In a circuit breaker's welded housing, the closing spring pushes on an 18 mm anchor pin that needs a support at its left end. The spring's axis runs 31 mm to the right of this support's middle plane and 66.5 mm to the left of the pin's other support; its coils are 54 mm across, and it pushes with up to 2,310 N, about 10° forward of straight down. Given as y/z, rearward from the breaker's lock tongues and up from the floor, the pin lies at 21/116, the housing's floor at z 56, the underside of its rear shelf at z 116 and its sloping back between 146/275 and 197/116, while a 30 mm shaft turns through at 122/176 and the pole drive's 16 mm pivots lie in line at 216/86; 1,500 a year.

This support takes the larger share of the spring's push, as it is nearer: 2,310 × 66.5 / 97.5 = 1,580 N. A flat plate of 4 mm S235 is enough, with 1,580 / (18 × 4) = 22 MPa under the pin. It also leaves 2 mm between its face and the spring's coils.

The push goes almost straight down, so the plate stands on the floor along 240 mm and has 51 mm of steel under the pin's hole. Behind, it follows the housing's slope and shelf, where it is welded too. Little load goes upward, so the top edge falls from z = 240 at the back to 142 at the front.

The pin's hole is 18.2 mm. The turning shaft has a 34 mm hole, 2 mm clear all round; a 17 mm hole lies behind and below it, on the line of the 16 mm pivots. Everything lies in one plane, so the laser cuts the whole part and nothing is folded.

CAD program (build123d, mm):

```python
"""Spring gusset. Carries the closing spring's anchor.

Drawn flat: x runs rearward from the lock tongues, y up from the floor, and z to the right through the thickness.
"""

import math
from build123d import *

def polar(centre, radius, angle):
    return centre[0] + radius * math.cos(math.radians(angle)), centre[1] + radius * math.sin(math.radians(angle))


def heading(a, b):
    return math.degrees(math.atan2(b[1] - a[1], b[0] - a[0]))


SHEET, BEND_R = 4, 4
FRONT_Y, BACK_Y, SHELF_Y, REAR_Y = -15.5, 150, 200, 381
FLOOR_Z = 52
SEAM_Z = 86
SHELF_Z = 120
KINK_Z = 276
TOP_Z = 492
EDGE_Y = FRONT_Y + 1.5  # front edge of the housing's roof
BACK_LINE = [(EDGE_Y, TOP_Z), (BACK_Y, TOP_Z), (BACK_Y, KINK_Z), (SHELF_Y, SHELF_Z), (REAR_Y, SHELF_Z), (REAR_Y, SEAM_Z)]
PIVOT_HOLE = 17
PARTITION_END = 240
GUSSET_TOP = 240
MAIN, ROCKER = (122, 176), (216, 86)
PLAY = 0.2
CLOSING_ANCHOR = (21, 116)
ANCHOR_D = 18


def outline(points):
    """A face through corners (u, v), or (u, v, radius) where the corner is round."""
    if sum(a[0] * b[1] - b[0] * a[1] for a, b in zip(points, points[1:] + points[:1])) < 0:
        points = points[::-1]
    corners = []
    for before, here, after in zip(points[-1:] + points[:-1], points, points[1:] + points[:1]):
        p = Vector(here[:2])
        if len(here) == 2:
            corners.append([p])
            continue
        u, v = (Vector(before[:2]) - p).normalized(), (Vector(after[:2]) - p).normalized()
        half, r = math.acos(u.dot(v)) / 2, here[2]
        corners.append([p + u * (r / math.tan(half)), p + (u + v).normalized() * (r / math.sin(half) - r), p + v * (r / math.tan(half))])
    edges = []
    for corner, following in zip(corners, corners[1:] + corners[:1]):
        if len(corner) == 3:
            edges.append(Edge.make_three_point_arc(*corner))
        if (following[0] - corner[-1]).length > 1e-6:
            edges.append(Edge.make_line(corner[-1], following[0]))
    return Face(Wire(edges))


def sheet_faces(line, t, r):
    """Both faces of a bent sheet of thickness t that lies on the right of the line, with inside radius r."""
    ways = [heading(a, b) for a, b in zip(line, line[1:])]
    near, far = [line[0]], [polar(line[0], t, ways[0] - 90)]
    for p, a, b in zip(line[1:], ways, ways[1:]):
        bend = (b - a + 180) % 360 - 180
        near.append((*p, r if bend > 0 else r + t))
        far.append((*polar(p, t / math.cos(math.radians(bend / 2)), a + bend / 2 - 90), r + t if bend > 0 else r))
    return near + [line[-1]], far + [polar(line[-1], t, ways[-1] - 90)]


def holes(d, *places):
    """Round holes in the open sketch."""
    with Locations(*places):
        Circle(d / 2, mode=Mode.SUBTRACT)


def inside_corners():
    """The inside of the back plate, from the top front edge to the seam."""
    return sheet_faces(BACK_LINE, SHEET, BEND_R)[1]


def gusset_outline(front_top):
    kink, foot = inside_corners()[2:4]
    low, top_y = FLOOR_Z + SHEET, kink[0] + (foot[0] - kink[0]) * (kink[1] - GUSSET_TOP) / (kink[1] - foot[1])
    add(outline([(0, front_top, 8), (top_y, GUSSET_TOP), foot, (PARTITION_END, SHELF_Z - SHEET), (PARTITION_END, low), (0, low)]))
    holes(34, MAIN)
    holes(PIVOT_HOLE, ROCKER)


with BuildPart() as plate:
    with BuildSketch():
        gusset_outline(CLOSING_ANCHOR[1] + 26)
        holes(ANCHOR_D + PLAY, CLOSING_ANCHOR)
    extrude(amount=SHEET)

result = plate.part
```
